Each finger of a hand mobiliser is moved by a chain. This piece joins the chain to the drive bar and houses its overload release.

- Datum: bar axis at the origin, chain toward +x, mid-plane z = 0.
- Bar: 5 mm hexagon. Keyed to it is a hub, 9.96 mm across and 4.2 mm thick, whose set screw faces -y and takes a 1.3 mm key.
- A 3 × 4 mm roller, centred at y = 5.6, is pressed into the hub's notch by a spring 4 mm across and 6.3 mm long. It must lift by 0.9 mm; the spring then pushes with 30 N.
- First link: pivot 3 mm at x = 11. Its fork cheeks have a 4.1 mm radius and leave 4.6 mm between them. Its lugs, 11 mm wide, start 2.5 mm past the pivot, and it swings 50° each way.
- Two 1 mm ropes pass the pivot 4 mm to each side, with 55 N in one at most. They end in barrels 2.5 × 4 mm.
- Chains stand 23 mm apart; the +y side is free.
- A flat lid closes it at the top.
- 800 a year.

Hub, roller, spring and rope ends all have to drop in from one side, so this is a milled block of 6061-T6, open on top and anodised.

The body is 13 mm wide and 5.7 mm thick. A 10 mm recess, 4.3 mm deep, lets the hub turn. Toward +y a horn 7.5 mm wide reaches 14.5 mm from the axis. It holds a 3.05 mm guide for the roller and a wider room for the spring, with 1.1 mm of metal behind the spring.

In front a round tongue, 4.4 mm thick with a 3.5 mm radius, enters the link's fork. With a 1 mm rope on it, the rope's centre runs at the required 4 mm.

The rope ends sit in 2.6 mm pockets behind slots of 1.5 mm, which the barrels can't pass. A 1.8 mm hole from the -y side lets a key reach the hub's set screw. Two M1.6 threads at the rear take the lid.

The part in FreeCAD (millimetres):

```python
"""Chain mount. Open on top for hub, roller, spring and the ropes' nipples."""

import FreeCAD as App
import Part
from FreeCAD import Vector

SIDES = (1, -1)  # toward +y, toward -y
LEAD_IN = 0.3
RUN_PLAY = 0.04  # off every journal
PITCH = 8.5
CHEEK_R = 4.1
LUG_L = 3.5
LINK_GAP = 0.2
LUG_BACK = (PITCH - LUG_L) / 2
TONGUE_R = 3.5
TONGUE_T = 4.4
PIVOT_D = 3
PIVOT_PLAY = 0.2
ROPE_WAY = 1.3
NIPPLE_D = 2.5
NIPPLE_PLAY = 0.1
MOUNT_W, MOUNT_BACK, MOUNT_PIVOT, MOUNT_CORNER = 13, 9, 11, (1.6, 1.2)
MOUNT_BOTTOM = -3.5
MOUNT_TOP = TONGUE_T / 2
MOUNT_FRONT = MOUNT_PIVOT - LUG_BACK
LID_SCREWS, LID_SCREW = [(-6.3, s * 4.2) for s in SIDES], (1.6, 5)
MOUNT_FLOOR, HEX_MOUTH, MOUNT_R, ROOM_R = -2.1, 6.2, 1.6, 0.8
HORN_L, HORN_W = 14.5, 7.5  # it holds the release spring
MOUNT_NIPPLES, MOUNT_SLOT = [(5.8, s * 4.25) for s in SIDES], 1.5
RELEASE_HUB_D = 10
KEY_HOLE_D = 1.8
ROLLER_D = 3
ROLLER_AT = 5.6
ROLLER_PLAY = 0.05
ROLLER_LIFT = (RELEASE_HUB_D - RUN_PLAY + ROLLER_D) / 2 - ROLLER_AT
RELEASE_SPRING = dict(wire=0.7, outer=4, active_coils=4.5, free_length=7.4, fitted_length=6.3)  # 17 N seated, 30 N lifted; its ends are ground
RELEASE_SEAT, SPRING_PLAY = ROLLER_AT + ROLLER_D / 2 + RELEASE_SPRING["fitted_length"], 0.3


def upright_edges(shape):
    return [e for e in shape.Edges if e.BoundBox.ZLength > 0.1]


def mount_block(bottom, top):
    """The block, with the spring's horn on the side away from the hand."""
    flank = [(-MOUNT_BACK, MOUNT_W / 2), (MOUNT_FRONT - MOUNT_CORNER[0], MOUNT_W / 2), (MOUNT_FRONT, MOUNT_W / 2 - MOUNT_CORNER[1])]
    horn = [(HORN_W / 2, MOUNT_W / 2), (HORN_W / 2, HORN_L), (-HORN_W / 2, HORN_L), (-HORN_W / 2, MOUNT_W / 2)]
    points = [(x, -y) for x, y in flank] + [flank[2], flank[1]] + horn + [flank[0]]
    outline = Part.makePolygon([Vector(x, y, bottom) for x, y in points + points[:1]])
    block = Part.Face(outline).extrude(Vector(0, 0, top - bottom))
    block = block.makeFillet(0.6, [e for e in upright_edges(block) if abs(e.CenterOfMass.x + MOUNT_BACK) < 0.01])
    return block.makeFillet(MOUNT_R, [e for e in upright_edges(block) if abs(abs(e.CenterOfMass.x) - HORN_W / 2) < 0.01])


def mount_tongue():
    """The tongue around the pivot, rooted in the block."""
    z = -TONGUE_T / 2
    a, b = Vector(0, -TONGUE_R, z), Vector(MOUNT_PIVOT, -TONGUE_R, z)
    c, d = Vector(MOUNT_PIVOT, TONGUE_R, z), Vector(0, TONGUE_R, z)
    outline = Part.Wire([
        Part.LineSegment(a, b).toShape(),
        Part.Arc(b, Vector(MOUNT_PIVOT + TONGUE_R, 0, z), c).toShape(),
        Part.LineSegment(c, d).toShape(),
        Part.LineSegment(d, a).toShape(),
    ])
    return Part.Face(outline).extrude(Vector(0, 0, TONGUE_T))


def release_room():
    """The roller's guide and the spring's room, whose far corners are relieved."""
    width, guide_end = RELEASE_SPRING["outer"] + SPRING_PLAY, ROLLER_AT + ROLLER_LIFT + 0.1
    height = MOUNT_TOP - MOUNT_FLOOR
    relief_x, relief_y = (width + 1) / 2 - ROOM_R, RELEASE_SEAT - ROOM_R
    room = Part.makeBox(width, relief_y - guide_end, height, Vector(-width / 2, guide_end, MOUNT_FLOOR))
    room = room.makeFillet(ROOM_R, [e for e in upright_edges(room) if abs(e.CenterOfMass.y - guide_end) < 0.01])
    relief = [Part.makeCylinder(ROOM_R, height, Vector(s * relief_x, relief_y, MOUNT_FLOOR)) for s in SIDES]
    relief.append(Part.makeBox(2 * relief_x, 2 * ROOM_R, height, Vector(-relief_x, relief_y - ROOM_R, MOUNT_FLOOR)))
    guide_w = ROLLER_D + ROLLER_PLAY
    guide = Part.makeBox(guide_w, guide_end + 1, height, Vector(-guide_w / 2, 0, MOUNT_FLOOR))
    return room.multiFuse(relief + [guide]).removeSplitter()


def through_hole(x, y, radius):
    return Part.makeCylinder(radius, MOUNT_TOP - MOUNT_BOTTOM + 2, Vector(x, y, MOUNT_BOTTOM - 1))


base = mount_block(MOUNT_BOTTOM, -TONGUE_T / 2)
base = base.cut(through_hole(MOUNT_PIVOT, 0, CHEEK_R + LINK_GAP))

mount = mount_block(-TONGUE_T / 2, MOUNT_TOP).fuse(mount_tongue()).removeSplitter()
mount = mount.makeFillet(MOUNT_R, [
    e for e in upright_edges(mount)
    if abs(e.CenterOfMass.x - MOUNT_FRONT) < 0.01 and abs(e.CenterOfMass.y) < CHEEK_R
])
mount = mount.fuse(base).removeSplitter()
mount = mount.cut(through_hole(MOUNT_PIVOT, 0, (PIVOT_D + PIVOT_PLAY / 2) / 2))

depth = MOUNT_TOP - MOUNT_FLOOR
mount = mount.cut(Part.makeCylinder(RELEASE_HUB_D / 2, depth, Vector(0, 0, MOUNT_FLOOR)))
mount = mount.cut(Part.makeCone(RELEASE_HUB_D / 2, RELEASE_HUB_D / 2 + LEAD_IN, LEAD_IN, Vector(0, 0, MOUNT_TOP - LEAD_IN)))
mount = mount.cut(through_hole(0, 0, HEX_MOUTH / 2))
for x, y in MOUNT_NIPPLES:
    mount = mount.cut(Part.makeCylinder((NIPPLE_D + NIPPLE_PLAY) / 2, depth, Vector(x, y, MOUNT_FLOOR)))
    mount = mount.cut(Part.makeBox(MOUNT_PIVOT, MOUNT_SLOT, MOUNT_TOP + ROPE_WAY / 2, Vector(x, y - MOUNT_SLOT / 2, -ROPE_WAY / 2)))
for x, y in LID_SCREWS:
    mount = mount.cut(through_hole(x, y, LID_SCREW[0] / 2))
mount = mount.cut(release_room())
# the key reaches the hub's set screw
mount = mount.cut(Part.makeCylinder(KEY_HOLE_D / 2, MOUNT_W / 2, Vector(0, -MOUNT_W / 2, 0), Vector(0, 1, 0)))

result = mount.removeSplitter()
Part.show(result)
```
